People push on this arm to stand up from a bench, and carry the bench by it. Datum: front face of the front post, arm underside (730 mm above the floor), and the mid-plane of the post, which is 60 mm wide.

The front post reaches 100 mm back and has a tenon on top, 17.8 mm wide, 49.8 long and 48 high, centred 50 mm back. The rear post's face is at 590 mm; its mortise is 18 wide, 40 high and 50 deep, starting 15 mm up on the mid-plane. A side panel 13.8 mm thick, centred 9 mm outboard, rises 10 mm into the arm from 87.6 mm back to the rear post, and needs 4 mm above it to swell. Flush 8 mm pegs, 54 long, enter from the outer face at 50 mm back, 23 up, and at 613 back, 35 up.

The front end may reach 100 mm ahead of the post. Loads: 700 N down anywhere, 400 N outward, 540 N pull along the arm. We need 40 a year, and 40 mirrored.

Hands grip the front end, so the arm runs 60 mm past the post and ends in a round scroll. It is oak, grain lengthwise, with its outline routed and its edges rounded 6 mm.

The section is 60 × 65 mm: as wide as the post, and high enough to leave 15 mm of wood above the 50 mm mortise. The rear tenon, 17.8 × 39.8 × 48 mm, starts 15 mm up, just clear of the 14 mm panel groove. The groove stops short of the post's mortise.

A notch 7 mm wide sets the scroll off from the post. Its root radius of 3.5 mm suits a small cutter. Above it 36.5 mm of wood remains: 700 N at the tip gives 700 × 56.5 / 13,300 = 3 MPa.

The pull acts on the rear peg, whose centre is 25 mm from the tenon's end. Without help from glue the shear there is 540 / (2 × 25 × 17.8) = 0.6 MPa.

CAD program (FreeCAD, mm):

```python
"""Arm right. Along X from the front face of its post, its outer face toward -Y."""

import math

import FreeCAD as App
import Part
from FreeCAD import Vector

SIDE_SPAN = 490  # between a front and a rear post
FRONT_W, FRONT_D, FRONT_H = 60, 100, 730
ARM_H, ARM_R = 65, 6
NOSE = 60  # the scroll stands out from the front post
NOTCH_Z = 25
NOTCH_R = 3.5  # root of the notch behind the scroll
PLAY = 0.2
RELIEF_D, RELIEF_IN = 7, 2.4  # the corners of blind mortises are drilled out for the square tenons
CUTTER_R = 5  # at the stopped ends of grooves
ARM_TENON, ARM_TENON_UP = (18, 40), 15
POST_TENON = (18, 50)  # under the arm
MORTISE_DEPTH, GLUE_ROOM = 50, 2
PEG_D, PEG_L, PEG_END = 8, 54, 25
GROOVE_W = 14
GROOVE_DEPTH = 14
PANEL_SET = 14  # side panel, behind the outer faces of the posts
BLIND_L = MORTISE_DEPTH - GLUE_ROOM
PEG_IN = BLIND_L - PEG_END  # from the shoulder
PEG_HOLE = PEG_L + GLUE_ROOM
ARM_MORTISE_Z = FRONT_H + ARM_TENON_UP + ARM_TENON[1] / 2
ARM_L = FRONT_D + SIDE_SPAN
GROOVE_OUT = (FRONT_W - GROOVE_W) / 2 - PANEL_SET  # from the middle of arm and side rail


def mortise(w, h):
    x, y = w / 2 - RELIEF_IN, h / 2 - RELIEF_IN
    reliefs = [
        Part.makeCylinder(RELIEF_D / 2, MORTISE_DEPTH, Vector(i, j, 0))
        for i in (-x, x)
        for j in (-y, y)
    ]
    return Part.makeBox(w, h, MORTISE_DEPTH, Vector(-w / 2, -h / 2, 0)).multiFuse(reliefs)


def arm_edge():
    """The arm from the side: along its top, round the scroll, through the notch and back along its underside."""
    r = ARM_H / 2
    curl = NOSE - r - 2 * NOTCH_R
    diagonal = curl * math.sqrt(0.5)

    def line(*points):
        return Part.LineSegment(*[Vector(x, FRONT_W / 2, z) for x, z in points]).toShape()

    def arc(*points):
        return Part.Arc(*[Vector(x, FRONT_W / 2, z) for x, z in points]).toShape()

    return Part.Wire([
        line((ARM_L, ARM_H), (r - NOSE, ARM_H)),
        arc((r - NOSE, ARM_H), (-NOSE, r), (r - NOSE, 0)),
        arc((r - NOSE, 0), (r - NOSE + diagonal, curl - diagonal), (-2 * NOTCH_R, curl)),
        line((-2 * NOTCH_R, curl), (-2 * NOTCH_R, NOTCH_Z)),
        arc((-2 * NOTCH_R, NOTCH_Z), (-NOTCH_R, NOTCH_Z + NOTCH_R), (0, NOTCH_Z)),
        line((0, NOTCH_Z), (0, 0)),
        line((0, 0), (ARM_L, 0)),
        line((ARM_L, 0), (ARM_L, ARM_H)),
    ])


arm = Part.Face(arm_edge()).extrude(Vector(0, -FRONT_W, 0))
# both sides all round, but not at the rear post
side_edges = [
    e for e in arm.Edges
    if abs(e.CenterOfMass.y) > FRONT_W / 2 - 0.001 and e.CenterOfMass.x < ARM_L - 0.001
]
arm = arm.makeFillet(ARM_R, side_edges)

tenon_w, tenon_h = ARM_TENON[0] - PLAY, ARM_TENON[1] - PLAY
tenon = Part.makeBox(BLIND_L, tenon_w, tenon_h, Vector(ARM_L, -tenon_w / 2, ARM_TENON_UP))

post_mortise = (
    mortise(*POST_TENON)
    .rotated(Vector(0, 0, 0), Vector(0, 0, 1), 90)
    .translated(Vector(FRONT_D / 2, 0, 0))
)

groove = Part.makeBox(
    ARM_L, GROOVE_W, GROOVE_DEPTH,
    Vector(FRONT_D - GROOVE_DEPTH - CUTTER_R, -GROOVE_OUT - GROOVE_W / 2, 0),
)
upright_edges = [e for e in groove.Edges if abs(e.CenterOfMass.z - GROOVE_DEPTH / 2) < 0.001]
groove = groove.makeFillet(CUTTER_R, upright_edges)

peg_holes = [
    Part.makeCylinder(PEG_D / 2, PEG_HOLE, Vector(x, -FRONT_W / 2, z), Vector(0, 1, 0))
    for x, z in [(FRONT_D / 2, PEG_IN), (ARM_L + PEG_IN, ARM_MORTISE_Z - FRONT_H)]
]

result = arm.fuse(tenon).cut(post_mortise).cut(groove).cut(peg_holes).removeSplitter()
Part.show(result)
```
